Service staff must be able to trim a pipette's stroke by 1 mm either way, and the setting must then stay put through use and steam. Your part is the adjustable stop; we need 20,000 a year.

Zero is its stop face at nominal, facing down. A sprung sleeve with a 13.4 mm flange presses up on it with 11 to 14 N. The body has an M15 x 1 thread from -2 to 7. Above that its bore is 15.5 mm, widening to 15.8 at 21.7, and it ends at 22.5. From 12 up, the bore's wall has two snap claws that your part must keep from springing inward.

The button's stem slides through the middle. It is 10.7 mm at its lower rim and 11.2 mm higher up, with 0.5° of taper. The button comes down to 23.0. A flat two-pin key, made to suit your part, reaches in from the side above the body.

No liquid reaches it, only steam at 121 °C.

One turn of the M15 x 1 thread gives exactly the 1 mm of trim. The thread is 8 mm long, and more than 5 mm still engages with the nut a full turn up. PVDF turns smoothly in the body and stands steam.

The nut is 21.5 mm long. Its 15.35 mm upper part reaches up behind the claws and blocks them, and its top stays below the button even when raised. The bore follows the stem's taper, with about 0.15 mm all round at full press.

A groove at 10, 1.4 mm wide and 14 mm in floor diameter, holds a 14 x 1 rubber ring. The gap to the body is 0.8 mm, so the ring is squeezed 20% and its friction keeps the setting.

Four notches in the top, 2 mm wide and 2.5 mm deep, take the key's pins in any quarter turn. The shoulder above the thread meets the body after one turn down, but it is only 0.17 mm wide, so the key must be used gently there.

The part in FreeCAD (millimetres):

```python
"""Calibration nut."""

from math import radians, tan

import FreeCAD as App
import Part
from FreeCAD import Vector

DRAFT = 0.5
LEAN = tan(radians(DRAFT))
PLAY = 0.25
NUT_THREAD = 15
NUT_THREAD_L = 8
NUT_L = 21.5
NOTCH_DEPTH = 2.5
FRICTION_RING, FRICTION_AT, FRICTION_BORE_R = (14, 1), 10, 7.8
STEM_R = 5.6


def revolved(*points):
    """A round piece about Z from its closed half section (r, z)."""
    corners = [Vector(r, 0, z) for r, z in points]
    face = Part.Face(Part.makePolygon(corners + corners[:1]))
    return face.revolve(Vector(0, 0, 0), Vector(0, 0, 1), 360)


thread_r, head_r, bore_r = NUT_THREAD / 2, FRICTION_BORE_R - PLAY / 2, STEM_R + PLAY / 2
part = revolved((bore_r - NUT_L * LEAN, 0), (thread_r - 0.6, 0), (thread_r, 0.6), (thread_r, NUT_THREAD_L),
                (head_r, NUT_THREAD_L), (head_r, NUT_L), (bore_r, NUT_L))

# The friction ring's groove
groove_r, groove_w = FRICTION_RING[0] / 2, 1.4 * FRICTION_RING[1]
low, high = FRICTION_AT - groove_w / 2, FRICTION_AT + groove_w / 2
part = part.cut(revolved((groove_r, low), (groove_r + 1, low), (groove_r + 1, high), (groove_r, high)))

# Notches for the two pins of the calibration key, a flat fork that goes in from the side, under the cap
notch = Part.makeBox(5, 2, 2 * NOTCH_DEPTH, Vector(head_r - 2.5, -1, NUT_L - NOTCH_DEPTH))
for angle in (45, 135, 225, 315):
    part = part.cut(notch.rotated(Vector(0, 0, 0), Vector(0, 0, 1), angle))

result = part
Part.show(result)
```
